Design the nut that links a left-hand M2 x 0.4 spindle to a compass leg. Put the datum at the centre about which it rocks, z outward along the spindle.

The leg has a spherical hollow of 1.88 mm radius in its outer face. A slot 2.7 mm wide, widening to about 2.9, runs inward from it. On the inner side two ledges, curved at 3.7 mm radius about the datum, flank the slot in a recess 3.7 mm wide. The leg tilts by 18.1° while the nut stays in line with the spindle. The nut mustn't turn, and must hold the leg both ways: at worst 12 N outward, and 4 N inward when a point is dragged.

With the leg upright, the spindle's wheel has its face at z = -4.5, and the nut must stop against it. Outward, stay within 1.5 mm. Yearly need: 50,000.

Rocking calls for a ball, and holding both ways calls for a captive nut. The collar is 3.7 mm in diameter and stands 0.7 mm outward; its back is a ball of 1.85 mm radius that sits in the hollow. The nose behind it is 3.1 mm in diameter with flats 2.6 mm apart, which leave 0.1 mm in the slot.

A hollow tail, bored 2.1 mm, reaches through to z = -4.5 and lands on the wheel. Once in the leg it is rolled over to a 3.5 mm rim, 0.75 mm thick, about 0.3 mm wider than the slot on each side. The rim rides 0.05 mm clear of the ledges.

The thread is 3.2 mm long. Only 0.3 mm of brass is left between it and the flats, the price of the narrow slot. C260 brass is headed, pierced, tapped left-handed and annealed so that the tail can be rolled, then nickel plated.

CAD program (CadQuery, mm):

```python
"""Left-hand nut. As rolled over in the leg: it rocks there, and holds the leg both ways."""

from math import asin, cos, sin, sqrt
import cadquery as cq

THREAD = 2
LEDGE_R = 3.7  # the leg's ledges, on which the rim rides, are curved about the centre of the nut's ball
COLLAR_D, COLLAR_L, COLLAR_EDGE = 3.7, 0.7, 0.2
NOSE_D, NOSE_FLATS, NOSE_L = 3.1, 2.6, 2.5
TAIL_BORE, TAIL_L = 2.1, 4.5  # its hollow tail reaches through the leg, and lands on the wheel when the legs are shut
RIM_D, RIM_R, END_PLAY = 3.5, 0.25, 0.05  # the tail is rolled over to a rim behind the leg's ledges
BALL_L = sqrt(COLLAR_D**2 - NOSE_D**2) / 2


def nut_body():
    """The spindle nut without its tail."""
    r = COLLAR_D / 2
    mid = asin(BALL_L / r) / 2
    collar = (
        cq.Workplane("XZ")
        .moveTo(r, 0)
        .threePointArc((r * cos(mid), -r * sin(mid)), (NOSE_D / 2, -BALL_L))
        .lineTo(0, -BALL_L)
        .lineTo(0, COLLAR_L)
        .lineTo(r - COLLAR_EDGE, COLLAR_L)
        .lineTo(r, COLLAR_L - COLLAR_EDGE)
        .close()
        .revolve(360, (0, 0, 0), (0, 1, 0))
    )
    nose = (  # flats that keep it from turning in the leg's slot
        cq.Workplane("XY", origin=(0, 0, -NOSE_L))
        .circle(NOSE_D / 2)
        .extrude(NOSE_L - BALL_L)
        .intersect(cq.Workplane("XY").box(NOSE_FLATS, NOSE_FLATS, 2 * NOSE_L))
    )
    return collar.union(nose).faces(">Z").workplane().hole(THREAD)


r, bore, rim, rim_z = NOSE_FLATS / 2, TAIL_BORE / 2, RIM_D / 2, -LEDGE_R - END_PLAY
tail = (
    cq.Sketch()
    .polygon([(bore, -NOSE_L), (bore, -TAIL_L), (rim, -TAIL_L), (rim, rim_z), (r, rim_z), (r, -NOSE_L), (bore, -NOSE_L)])
    .vertices("<Y")
    .fillet(RIM_R)
    .reset()
)
nut = cq.Workplane("XZ").placeSketch(tail).revolve(360, (0, 0, 0), (0, 1, 0)).union(nut_body())

result = nut
```
